In a robot's gripper, links pull the fingers shut. Three joints of the linkage turn on the same kind of pin, so 30 are needed a year.

- Outer pieces: two cheeks 8 mm thick with 20 mm between them, 36 mm over all, with 12 mm holes.
- Between them are hardened links, 4.8 mm thick, with 12 mm holes. In the worst joint two lie side by side in the middle, 4.9 mm from centre to centre.
- Each link pulls up to 8.1 kN, with the jaws wide open.
- The joint swings slowly, a few thousand times in its life, in rain and grit.
- Fitters change fingers in the field with hand tools, and mustn't need a press.

Bending decides this pin, because the two links pull in the middle of a wide gap. Each 8.1 kN acts 11.5 mm from the middle of its cheek: 94 N m on a shank of 11.94 mm, or 560 MPa. Structural steel would bend, so it is 42CrMo4, turned, hardened and ground. Shear is only 72 MPa.

The shank is 0.06 mm smaller than the holes and slides in by hand. A head of 18 x 3 mm stops it on one side. On the other, a 9 mm groove takes a standard snap-on clip, which comes off with pliers. The groove starts 0.5 mm beyond the 36 mm stack, so the joint isn't squeezed, and it lies outside the loaded length.

A centre hole in the plain end supports the pin for grinding. Zinc keeps off rust. The pin is baked after plating, since hard steel can crack from the hydrogen it takes up.

CAD program (build123d, mm):

```python
"""Link pin."""

import math
from build123d import *

RUNNING = 0.06
CUT_PLAY = 0.5  # between the stack and the clip's groove
LEAD_IN = 0.5
CENTRE_HOLE = 3
JAW_PIN = 12
BLADE_T = 8
CORE_T = 20
FINGER_T = 2 * BLADE_T + CORE_T
FLIP = Rot(180, 0, 0)
BELOW = (Align.CENTER, Align.CENTER, Align.MAX)


def tan(degrees):
    return math.tan(math.radians(degrees))


def outline(*points):
    """A polygon; a third number rounds that corner."""
    if sum(a[0] * b[1] - b[0] * a[1] for a, b in zip(points, points[1:] + points[:1])) < 0:
        points = points[::-1]
    with BuildSketch(mode=Mode.PRIVATE) as sketch:
        Polygon(*[p[:2] for p in points], align=None)
        for p in points:
            if len(p) > 2:
                fillet(sketch.vertices().sort_by_distance((*p[:2], 0))[0], p[2])
    return sketch.sketch


def turned(steps, bores=None, start=0, edge=LEAD_IN):
    """Half the section of a round piece along z: each step and bore is a diameter and the z at which it ends. Outer corners get a lead-in."""
    def stairs(rows):
        return [(d / 2, z) for (d, end), begin in zip(rows, [start] + [row[1] for row in rows]) for z in (begin, end)]

    points, section = [Vector(*p) for p in stairs(steps) + stairs(bores or [(0, steps[-1][1])])[::-1]], []
    for a, p, b in zip(points[-1:] + points, points, points[1:] + points[:1]):
        broken = edge and p.X > 0 and (p - a).cross(b - p).Z > 0
        section += [p + (q - p).normalized() * edge for q in (a, b)] if broken else [p]
    return Plane.XZ * outline(*[(p.X, p.Y) for p in section])


def centre_hole(place):
    """For the lathe's tailstock."""
    with Locations(place):
        Cone(0, CENTRE_HOLE * tan(30), CENTRE_HOLE, align=BELOW, mode=Mode.SUBTRACT)


def groove(outer, depth, low, high):
    revolve(turned([(outer + 1, high)], [(outer - 2 * depth, high)], low, 0), Axis.Z, mode=Mode.SUBTRACT)


grip = FINGER_T

with BuildPart() as bolt:
    revolve(turned([(JAW_PIN - RUNNING, 0), (18, 3)], start=-grip - 4), Axis.Z)
    groove(JAW_PIN, 1.5, -grip - CUT_PLAY - 1.15, -grip - CUT_PLAY)
    centre_hole(Pos(0, 0, -grip - 4) * FLIP)

result = bolt.part
```
